- Shuts the controller room under a drone's motor and takes the controller's heat to the outside air.
- Mates with a round housing of 102 mm. Six stops, 5 mm across, carry M3 threads at 47 mm from the centre, the first at 30° from the arm's line.
- A 1 mm silicone gasket lies between the stops. They hold it at 0.8 mm.
- A soft thermal pad, 32 × 44 × 2.5 mm and 3 W/mK, must be pressed to 2 mm between the cover and the board. Its centre is 13 mm off the middle, toward the arm.
- Heat: about 20 W in loaded hover.
- Rain and rotor wash from outside, -10 to 50 °C.
- 1,200 a year.

Heat decides the material: a plastic lid would seal as well but insulate the controller. I use 1.5 mm 6061 sheet, laser-cut, tumbled and anodised.

It stays a plain flat disc of 102 mm, flush with the housing. The stops set its height, so the flat inner face squeezes both the gasket and the pad by a fifth, with no raised seat. The pad then passes heat with 0.002 m / (3 W/mK × 0.00141 m²) = 0.47 K/W, or about 9 K at 20 W. The rise from cover to air remains to be measured.

Six 3.4 mm holes clear the M3 screws. Their heads stay outside, where the cover comes off without touching the motor.

The part in OpenSCAD (millimetres):

```openscad
// Pod cover.

$fn = 96;

M3_CLEAR = 3.4;
BASE_D = 102;
COVER_SCREWS = 6;
COVER_SCREW_R = 47;
POD_COVER_T = 1.5;
eps = 0.01;

module ring_of(r, count, start = 0) {
    for (i = [0 : count - 1])
        rotate([0, 0, start + 360 * i / count])
            translate([r, 0, 0])
                children();
}

difference() {
    cylinder(d = BASE_D, h = POD_COVER_T, $fn = 360);
    ring_of(COVER_SCREW_R, COVER_SCREWS, 30)
        translate([0, 0, -eps])
            cylinder(d = M3_CLEAR, h = POD_COVER_T + 2 * eps);
}
```
